- Forms the floor of a drop-off grease pan that wraps two gears from below. They stand side by side across its width, on parallel shafts.
- Datum: the larger gear's axle, x rearward, z up. The second shaft is at (−200.3, 115.7).
- Tip radii: 177 mm at the datum, 152 mm at the second shaft.
- Two end sheets, 219.4 mm apart inside, will be cut to follow this floor.
- At the front, the floor slips up inside a fixed hood. The hood's inner face is 162.3 mm from the second shaft, measured square to the drop direction, which is 32° from vertical. The hood's sides are 228 mm apart inside, and the end sheets, 4 mm thick, go in between them.
- At the rear, it ends by a frame plate whose lower edge is at (140, 120).
- Paving lies 200 mm under the datum.
- It holds grease only. 20 a year, outdoors.

Teeth above and paving below leave 23 mm at the lowest point, so the floor has to follow the gears closely. A single strip of 4 mm S355 sheet, laser-cut and rolled, does this without a joint where grease could leak.

Its outside has a radius of 161 mm round the second shaft and 187 mm round the axle, with a straight tangent of 230 mm between. That keeps 5 mm to the teeth on the second shaft, 6 mm to those on the axle and 13 mm to the paving.

The front ends in a straight lip along the drop direction, reaching 26 mm past the shaft's centre. It has 1.3 mm to spare in the hood. A radius of 162 mm round the second shaft would give the teeth 1 mm more, but leave only 0.3 mm in the hood, less than rolling, welding and paint will hold, so the lip might bind. At the rear the strip climbs to 40° above the axle and stops about 2 mm from the frame plate, so the pan can drop without catching on it. On the track, though, the paving stops the pan after 13 mm. Its lip stands 55 mm above the axle and must come down 232 mm to pass rearward under the teeth, so the trolley must first be lifted by 250 mm and set on stands.

The width is 217.4 mm. Over the end sheets the pan then measures 225.4 mm, which leaves 1.3 mm to each side of the hood. With the sheets 219.4 mm apart it would measure 227.4 mm and have only 0.3 mm a side, so it might bind there too. The end sheets' designer is therefore asked to set them 217.4 mm apart inside, 2 mm closer than the brief has them.

The part in CadQuery (millimetres):

```python
"""Pan band, drawn with x rearward, y up and its width along z; the larger gear's axle, here axle 3, stands at (600, 215)."""

import math
import cadquery as cq


def polar(radius, angle, centre=(0, 0)):
    return centre[0] + radius * math.cos(math.radians(angle)), centre[1] + radius * math.sin(math.radians(angle))


AXLE_PITCH, AXLE_Z = 600, 215
SEAT_LEAN = 32
GEAR_SHELF_Y = 170
FINAL_MODULE = 6
FINAL_TEETH = (20, 57)
LAY_ANGLE = 150  # from axle 3
FINAL_EASE = 0.3
LAY_X, LAY_Z = polar(FINAL_MODULE * sum(FINAL_TEETH) / 2 + FINAL_EASE, LAY_ANGLE, (AXLE_PITCH, AXLE_Z))
HOOD_Y = (-GEAR_SHELF_Y, 66)
HOOD_T = 4
PAN_R = (161, 187)  # about second shaft and axle; the first leaves the lip 1.3 in the hood
PAN_LAP = (26, 14)
PAN_PLAY = 1.3  # to each side of the hood, for welding and paint
PAN_END = 40
LAY_AT, AXLE_3_AT, SEAT_WAY = (LAY_X, LAY_Z), (AXLE_PITCH, AXLE_Z), 270 + SEAT_LEAN
HOOD_W = HOOD_Y[1] - HOOD_Y[0] - 2 * HOOD_T
PAN_W = HOOD_W - 2 * (PAN_PLAY + HOOD_T)


def from_shaft(centre, back, down):
    return polar(down, SEAT_WAY, polar(back, SEAT_WAY + 90, centre))


def pan_band_section(thick):
    """From the front lip under both gears to the rear plate's edge, and back along the inside."""
    (lay, wheel), front = PAN_R, SEAT_WAY - 90
    floor = LAY_ANGLE + 180 - math.degrees(math.acos((lay - wheel) / math.dist(LAY_AT, AXLE_3_AT)))
    end = 360 + PAN_END
    lay_mid, wheel_mid = (front + floor) / 2, (floor + end) / 2
    lay_in, wheel_in = lay - thick, wheel - thick
    return (
        cq.Workplane("XY")
        .moveTo(*from_shaft(LAY_AT, -lay, -PAN_LAP[0]))
        .lineTo(*polar(lay, front, LAY_AT))
        .threePointArc(polar(lay, lay_mid, LAY_AT), polar(lay, floor, LAY_AT))
        .lineTo(*polar(wheel, floor, AXLE_3_AT))
        .threePointArc(polar(wheel, wheel_mid, AXLE_3_AT), polar(wheel, end, AXLE_3_AT))
        .lineTo(*polar(wheel_in, end, AXLE_3_AT))
        .threePointArc(polar(wheel_in, wheel_mid, AXLE_3_AT), polar(wheel_in, floor, AXLE_3_AT))
        .lineTo(*polar(lay_in, floor, LAY_AT))
        .threePointArc(polar(lay_in, lay_mid, LAY_AT), polar(lay_in, front, LAY_AT))
        .lineTo(*from_shaft(LAY_AT, -lay_in, -PAN_LAP[0]))
        .close()
    )


result = pan_band_section(HOOD_T).extrude(PAN_W)
```
